Join an actuator's hollow rod to its ball nut, and carry the guides. Front face is zero; 1,500 a year.

- Rod: M18 x 1, 12 long, from the front.
- Ball nut: M15 x 1 nose, 8 long; body 18 x 22 behind it, with a grease hole 13 behind its shoulder. It must lie wholly inside and be locked.
- Housing: 28 bore, two opposite keyways; at home a grease port above, at 36.
- Two keys: 6 wide, 4.6 high, on feet 28 long and 1.2 thick; tops 15.4 from the axis.
- Two split guide rings: 24.85 inside, 6 wide, set well apart. They should also hold the keys.
- Split magnet: 24 inside, 27.2 outside, 4 wide.
- Front damper: a lip 20.4 inside and 2 long, then 22.6 inside; it stands 3.5 proud of its stub.

It carries 424 N and 0.45 N m from the drive, 1,900 N when it runs into a damper at full speed, and 20 N m when the rod is twisted against the keys. A hand on the rod puts 520 N on the rear ring. All sizes in mm.

Both threads and the outside grooves must run true to each other, so this is turned from 6061-T6, with the front thread, nose thread and outside in one chucking.

At 27.4 mm it clears the bore by 0.3 mm a side, and only rings and keys touch the housing. Its 46 mm length holds, in line, the rod's thread, the nose thread and the nut's 18.04 mm pocket, with the nut sunk 1 mm.

The ring grooves start at 10.2 and 38.3 mm. The key pockets run from 13.15 to 41.55 mm, so each key's foot ends under both rings and needs no screw. The pocket floor, 10.8 mm from the axis, leaves 1.8 mm of wall over the nut, and 1 mm where the inside grease groove runs.

A 2 mm hole at 36 mm meets the port, and an inside groove carries the grease to the nut's hole at any angle. An outside groove feeds the keys. A tapped M3 hole takes the nut's lock. The front stub has a collar and a groove for the damper's lip.

The part in FreeCAD (millimetres):

```python
"""Piston. Joins the rod, at y = 0, to the ball nut, which lies wholly inside it"""

import FreeCAD as App
import Part
from FreeCAD import Vector

STROKE = 200
OVERRUN = 2  # to the dampers, at each end
FIT = 0.04  # play of the nut in its pocket, added to the pocket's diameter
LEAD_IN = 0.5
RELIEF_W = 2
RELIEF_IN = 0.4
BORE_D = 28  # broached H8 with its keyways; cartridge, piston and rear block all centre in it
PORT_Y = 263.5
CARTRIDGE_Y = 3.5
BUSH_L = 12
BUSH_AT = 6.5
CARTRIDGE_L = BUSH_AT + BUSH_L
DAMPER_L = 7
DAMPER_LIP_L = 2
STUB_D, STUB_ROOT, STUB_L = 22.4, 21, 3.5
DAMPER_PROUD = DAMPER_L - STUB_L
PISTON_Y = CARTRIDGE_Y + CARTRIDGE_L + DAMPER_PROUD + STROKE + OVERRUN
PISTON_D, PISTON_L = 27.4, 46
GROOVE_PLAY = 0.2
MAGNET_BORE = 24
MAGNET_L = 4
MAGNET_AT = 5
WEAR_D = BORE_D - 0.15
WEAR_WALL = 1.5
WEAR_L = 6
WEAR_ATS = (10.2, 38.3)
WEAR_BORE = WEAR_D - 2 * WEAR_WALL
KEY_W = 6
KEY_H = 4.6
KEY_FLOOR = 10.8
KEY_FOOT_L = 28
KEY_AT = (sum(WEAR_ATS) + WEAR_L + GROOVE_PLAY) / 2
KEY_PLAY, KEY_END_PLAY = 0.1, 0.4  # the pocket's length leaves room for the gate mark
NUT_D, NUT_L, NOSE_M, NOSE_L, NUT_PLAY, NUT_SUNK = 18, 22, 15, 8, FIT, 1
NUT_AT = PISTON_L - NUT_SUNK - NUT_L
NUT_LOCK_AT = 28
NUT_LOCK_M = 3
GALLERY_D, GALLERY_W, PASSAGE_D, FEED_ROOT = 19.5, 3, 2, 26
PASSAGE_AT = PORT_Y - PISTON_Y
ROD_M = 18
REARWARD = Vector(0, 1, 0)
UP = Vector(0, 0, 1)
DOWN = Vector(0, 0, -1)
RIGHT = Vector(1, 0, 0)


def shaft(d, y0, y1):
    return Part.makeCylinder(d / 2, y1 - y0, Vector(0, y0, 0), REARWARD)


def drilled(shape, at, along, d, depth):
    return shape.cut(Part.makeCylinder(d / 2, depth, at, along))


def rims(shape, *places):
    """The round edges about the centreline at these (diameter, y)."""
    circles = [e for e in shape.Edges if isinstance(e.Curve, Part.Circle)]
    return [e for d, y in places for e in circles
            if abs(e.Curve.Radius - d / 2) < 1e-4 and (e.Curve.Center - Vector(0, y, 0)).Length < 1e-4]


def half_section(*points):
    """A section to revolve about y, through these (diameter, y)."""
    corners = [Vector(d / 2, y, 0) for d, y in points]
    return Part.Face(Part.makePolygon(corners + corners[:1]))


def stubbed(d, y0, y1):
    """The section of a round from y0 to y1 that begins with the stub for a damper: a collar, and a groove for the lip."""
    groove, shoulder = y0 + STUB_L - DAMPER_LIP_L, y0 + STUB_L
    return half_section((0, y0), (STUB_D - 2 * LEAD_IN, y0), (STUB_D, y0 + LEAD_IN), (STUB_D, groove), (STUB_ROOT, groove), (STUB_ROOT, shoulder),
                        (d - 2 * LEAD_IN, shoulder), (d, shoulder + LEAD_IN), (d, y1), (0, y1))


def piston_grooves():
    """(root diameter, from, to) of the grooves for the magnet and the wear rings, and of the one that leads grease from the port to the keys."""
    rings = [(WEAR_BORE, at, at + WEAR_L + GROOVE_PLAY) for at in WEAR_ATS]
    return [(MAGNET_BORE, MAGNET_AT, MAGNET_AT + MAGNET_L + GROOVE_PLAY), *rings, (FEED_ROOT, PASSAGE_AT - PASSAGE_D / 2, PASSAGE_AT + PASSAGE_D / 2)]


def key_pocket():
    r = (KEY_W + KEY_PLAY) / 2
    half = (KEY_FOOT_L + KEY_END_PLAY) / 2
    y0, y1 = KEY_AT - half, KEY_AT + half
    a, b = Vector(KEY_FLOOR, y0 + r, -r), Vector(KEY_FLOOR, y1 - r, -r)
    c, d = Vector(KEY_FLOOR, y1 - r, r), Vector(KEY_FLOOR, y0 + r, r)
    outline = Part.Wire([
        Part.LineSegment(a, b).toShape(),
        Part.Arc(b, Vector(KEY_FLOOR, y1, 0), c).toShape(),
        Part.LineSegment(c, d).toShape(),
        Part.Arc(d, Vector(KEY_FLOOR, y0, 0), a).toShape(),
    ])
    return Part.Face(outline).extrude(RIGHT * KEY_H)


nose = NUT_AT - NOSE_L
piston = stubbed(PISTON_D, 0, PISTON_L).revolve(Vector(0, 0, 0), REARWARD, 360)
for root, y0, y1 in piston_grooves():
    piston = piston.cut(shaft(PISTON_D + 1, y0, y1).cut(shaft(root, y0, y1)))
for d, y0, y1 in (
    (NOSE_M, 0, PISTON_L),
    (ROD_M, 0, nose),
    (ROD_M + RELIEF_IN, nose - RELIEF_W, nose),
    (NUT_D + NUT_PLAY, NUT_AT, PISTON_L),
    (GALLERY_D, PASSAGE_AT - GALLERY_W / 2, PASSAGE_AT + GALLERY_W / 2),
):
    piston = piston.cut(shaft(d, y0, y1))
piston = piston.removeSplitter()
piston = piston.makeChamfer(LEAD_IN, rims(piston, (PISTON_D, PISTON_L), (NUT_D + NUT_PLAY, PISTON_L)))

pocket = key_pocket()
piston = piston.cut(pocket).cut(pocket.mirror(Vector(0, 0, 0), RIGHT)).removeSplitter()
piston = drilled(piston, Vector(0, PASSAGE_AT, 0), UP, PASSAGE_D, PISTON_D)
piston = drilled(piston, Vector(0, NUT_LOCK_AT, 0), DOWN, NUT_LOCK_M, PISTON_D)

result = piston.removeSplitter()
Part.show(result)
```
